Rain must not run in where a drone's arm passes through the body cover.

- The arm there is an octagonal tube, 20 wide and 30 high, with 6 mm corners at 45°. It is pushed in from outside once, at assembly, and then stays still.
- The window in the cover has the same shape, 0.5 mm larger all round.
- The seal goes on the flat inner face of the cover, concentric with the window. There is 14 mm of free depth behind that face.
- A cable plug of 14 × 19 mm goes through before the arm.
- The cover may sit slightly off the arm's centre, and must not be loaded by it.
- -20 to 45 °C.
- 360 a year.

The joint never moves in use, and the seal has to forgive a cover that is a little off centre. A flat ring of soft closed-cell foam does that and puts almost no load on the cover; open-cell foam would soak up the rain and let it through. Laser cutting from self-adhesive sheet needs no tool.

The hole copies the arm's octagon, 1 mm smaller on every side, or 18 × 28 mm. The foam is stretched round the tube and grips it all round, and the cable plug still passes easily. The window lets the cover sit 0.5 mm off centre. With a hole only 0.4 mm smaller on every side, a gap of 0.1 mm would then open at one side and let rain in; 1 mm leaves 0.5 mm of grip at the worst side.

Outside, the ring is 4 mm larger than the arm all round, 28 × 38 mm. Since the window takes 0.5 mm of that, a 3.5 mm band is left to stick to the cover. The foam is 3 mm thick, well within the depth behind the wall.

CAD program (build123d, mm):

```python
"""Arm wiper. Bonded behind an arm's window at z = 0; it is stretched round the arm, and keeps the rain out."""

import math
from build123d import *

TUBE_W = 20
TUBE_H = 30
TUBE_CHAMFER = 6
TUBE_CORNER = 2.5
WIPER_T, WIPER_RIM, WIPER_GRIP = 3, 4, 1  # it still grips when the cover sits 0.5 off the arm's centre


def octagon_corners(grow=0.0):
    w, h, c = TUBE_W / 2 + grow, TUBE_H / 2 + grow, TUBE_CHAMFER + grow * (2 - math.sqrt(2))
    return [(w, c - h), (w, h - c), (w - c, h), (c - w, h), (-w, h - c), (-w, c - h), (c - w, -h), (w - c, -h)]


def octagon(plane, grow=0.0, corner=0.0):
    """The arm's section, grown all round."""
    with BuildSketch(plane) as section:
        Polygon(*octagon_corners(grow), align=None)
        if corner:
            fillet(section.vertices(), corner)
    return section.sketch


UP = (0, 0, 1)

with BuildPart() as wiper:
    extrude(octagon(Plane.XY, WIPER_RIM, TUBE_CORNER), WIPER_T, dir=UP)
    extrude(octagon(Plane.XY, -WIPER_GRIP, TUBE_CORNER - WIPER_GRIP), WIPER_T, dir=UP, mode=Mode.SUBTRACT)

result = wiper.part
```
